On a lathe tool holder, this part joins the swinging head to one fixed arm, clamps it, shows the angle and passes coolant. Depths are from its outer face.
- Arm: 47.4 mm recess, 5 deep; 39 mm bore on to 16; coolant enters the bore at 10.5.
- Head, from 16: recess 36 mm, 2 deep; four M5 threads on radius 13.5 at 45°; 5 mm holes 12.5 mm left and right; 3 mm ports 12 mm above and 9 mm below centre, each with a 4 x 1.5 mm O-ring in a 7 mm seat, 1.05 deep.
- Coolant, 20 bar, always feeds the lower port. It returns by the upper one, through a hand valve (M5 screw, 90° cone, 6.85 mm sealed head), to an M10 x 1 pipe fitting at the centre.
- The clamp must hold 82 Nm at any angle, yet let the head swing when slackened.
- Scale: every 5°, to 105° each way, at the edge of the outer face.
- 300 a year.

The dial slides, clamps and stands in coolant, so I turn it from stainless 420, which can be hardened.

Its 47 mm flange bears on the arm, and a 38.96 mm journal turns in the bore. The journal stops 0.2 mm short of the arm's inner face, and the 35.98 mm pilot 0.2 mm short of the head's recess. Four M5 screws therefore pinch the arm between flange and head and never bottom. Two pressed dowels carry the dial's share of the torque.

Coolant enters a ring groove between two O-rings. A 2.5 mm spoke leads from it to the lower port. The upper spoke joins valve and pipe port; a pressed ball shuts its outer end, so coolant can reach the pipe only through the valve.

The screw heads sink 5 mm, flush with the face. Ticks are V cuts in the face, running in from the rim, longer at every 15°.

The model, in CadQuery:

```python
"""Dial. Z counts outward from the spindle's axis, so the outer face lies at z = 40 and a depth is 40 - z; +Y is up.

FRONT and WAY_Y give such distances with a minus sign.
"""

from math import cos, radians, sin, tan
import cadquery as cq

SWING = 105
PRESS = 0.02
SLIP = 0.02
RUN = 0.04
GAP = 0.2  # left open so that a screw or nut clamps
LEAD, LEAD_D = 1, 0.7  # lead-in for a seal or bearing: along the axis, and on the diameter
DRILL_POINT = 140
PITCH = {2.5: 0.45, 3: 0.5, 4: 0.7, 5: 0.8, 6: 1, 8: 1.25, 10: 1, 15: 1, 32: 1.5}
CLEARANCE = {2.5: 2.9, 3: 3.4, 4: 4.5, 5: 5.5, 6: 6.6}
GLAND_W = 2
GLAND_DEPTH = 1.25
FRONT = -40
CHEEK = 24
DOWEL_D = 5
DOWEL_DEPTH = 9
WAY_Y = -29.5
WAY_D = 3
SELECTOR_R = 12
SUPPLY_R = 9
DIAL_D = 47
DIAL_T = 5
CLAMP_R = 13.5
CLAMP_CBORE = 9
CLAMP_SCREWS = [(CLAMP_R * cos(radians(a)), CLAMP_R * sin(radians(a))) for a in range(45, 360, 90)]
JOURNAL_D, PILOT_D, PILOT_DEPTH = 39, 36, 2
DIAL_PINS = (-12.5, 12.5)  # they pass the dial's half of the clamp's hold to the head, and keep the scale true
RING_WAY_D, RING_WAY_W, RING_SPACING, SPOKE_D = 35, 3, 3.5, 2.5
BANJO_TAP = 9.5
BALL_SEAT = (2.95, 2.05)
TICK_STEP, TICK_LONG, TICK_SHORT, TICK_DEPTH = 5, 3, 1.5, 0.15
VALVE_MOUTH, VALVE_BORE, VALVE_TAP, VALVE_SEAT, VALVE_CLIP = (8, 1.7), (7, 6.1), 12.4, 13.6, (8.4, 0.9)
SELECTOR_TOP = 1.5


def turned(outline, place=(0, 0, 0), along=(0, 0, 1)):
    body = (
        cq.Workplane("XZ")
        .polyline([(d / 2, z) for d, z in outline])
        .close()
        .revolve(360, (0, 0, 0), (0, 1, 0))
    )
    return cq.Workplane(obj=body.val().moved(cq.Location(cq.Plane(place, normal=along))))


def point_length(d):
    return d / 2 / tan(radians(DRILL_POINT / 2))


def core_depth(m, thread):
    return thread + 1.6 * PITCH[m]


def bore(place, along, d, depth):
    """A flat-bottomed hole, as a solid to cut."""
    return cq.Workplane(cq.Plane(place, normal=along)).circle(d / 2).extrude(depth)


def drill(place, along, d, depth):
    """A hole that ends in the drill's point, as a solid to cut."""
    return turned([(0, 0), (d, 0), (d, depth), (0, depth + point_length(d))], place, along)


def lead_in(place, along, d):
    return turned([(0, 0), (d + LEAD_D, 0), (d, LEAD), (0, LEAD)], place, along)


DIAL_FACE, DIAL_END = -FRONT, CHEEK - PILOT_DEPTH + GAP
DIAL = [(0, DIAL_END), (PILOT_D - SLIP, DIAL_END), (PILOT_D - SLIP, CHEEK + GAP), (JOURNAL_D - RUN, CHEEK + GAP),
        (JOURNAL_D - RUN, DIAL_FACE - DIAL_T), (DIAL_D, DIAL_FACE - DIAL_T), (DIAL_D, DIAL_FACE), (0, DIAL_FACE)]
DIAL_GROOVES = [(JOURNAL_D - 2 * GLAND_DEPTH, GLAND_W, -WAY_Y - RING_SPACING), (RING_WAY_D, RING_WAY_W, -WAY_Y),
                (JOURNAL_D - 2 * GLAND_DEPTH, GLAND_W, -WAY_Y + RING_SPACING)]
TICKS = [(90 + a, TICK_SHORT if a % 15 else TICK_LONG) for a in range(-SWING, SWING + 1, TICK_STEP)]

dial = turned(DIAL)
for d, width, z in DIAL_GROOVES:
    groove = cq.Workplane("XY", origin=(0, 0, z - width / 2)).circle(JOURNAL_D / 2).circle(d / 2).extrude(width)
    dial = dial.cut(groove)
dial = (
    dial.faces(">Z")
    .workplane(origin=(0, 0, DIAL_FACE))
    .pushPoints(CLAMP_SCREWS)
    .cboreHole(CLEARANCE[5], CLAMP_CBORE, DIAL_T)
)
for x in DIAL_PINS:
    dial = dial.cut(drill((x, 0, DIAL_END), (0, 0, 1), DOWEL_D - PRESS, DOWEL_DEPTH))
# the lower spoke is always open to the head's lower port
dial = dial.cut(drill((0, -RING_WAY_D / 2, -WAY_Y), (0, 1, 0), SPOKE_D, RING_WAY_D / 2 - SUPPLY_R))
dial = dial.cut(drill((0, -SUPPLY_R, DIAL_END), (0, 0, 1), WAY_D, WAY_D / 2 - WAY_Y - DIAL_END))
# from the head, over the valve's seat and through the upper spoke to the M10 x 1 banjo port
for d, depth in VALVE_MOUTH, VALVE_BORE, (5, VALVE_TAP), (5 - PITCH[5], VALVE_SEAT), (SPOKE_D, DIAL_FACE):
    dial = dial.cut(bore((0, SELECTOR_R, DIAL_FACE), (0, 0, -1), d, depth))
dial = dial.cut(lead_in((0, SELECTOR_R, DIAL_FACE - VALVE_MOUTH[1]), (0, 0, -1), VALVE_BORE[0]))
dial = dial.cut(bore((0, SELECTOR_R, DIAL_FACE - SELECTOR_TOP), (0, 0, 1), *VALVE_CLIP))
dial = dial.cut(drill((0, 0, DIAL_FACE), (0, 0, -1), 10 - PITCH[10], core_depth(10, BANJO_TAP)))
dial = dial.cut(bore((0, 0, DIAL_FACE), (0, 0, -1), 10, BANJO_TAP))
dial = dial.cut(drill((0, RING_WAY_D / 2, -WAY_Y), (0, -1, 0), SPOKE_D, RING_WAY_D / 2 - SPOKE_D))
dial = dial.cut(drill((0, RING_WAY_D / 2, -WAY_Y), (0, -1, 0), *BALL_SEAT))
for angle, length in TICKS:
    tick = (
        cq.Workplane("YZ", origin=(DIAL_D / 2 - length, 0, DIAL_FACE))
        .polygon(4, 2 * TICK_DEPTH)
        .extrude(length + TICK_DEPTH)
        .rotate((0, 0, 0), (0, 0, 1), angle)
    )
    dial = dial.cut(tick)

result = dial
```
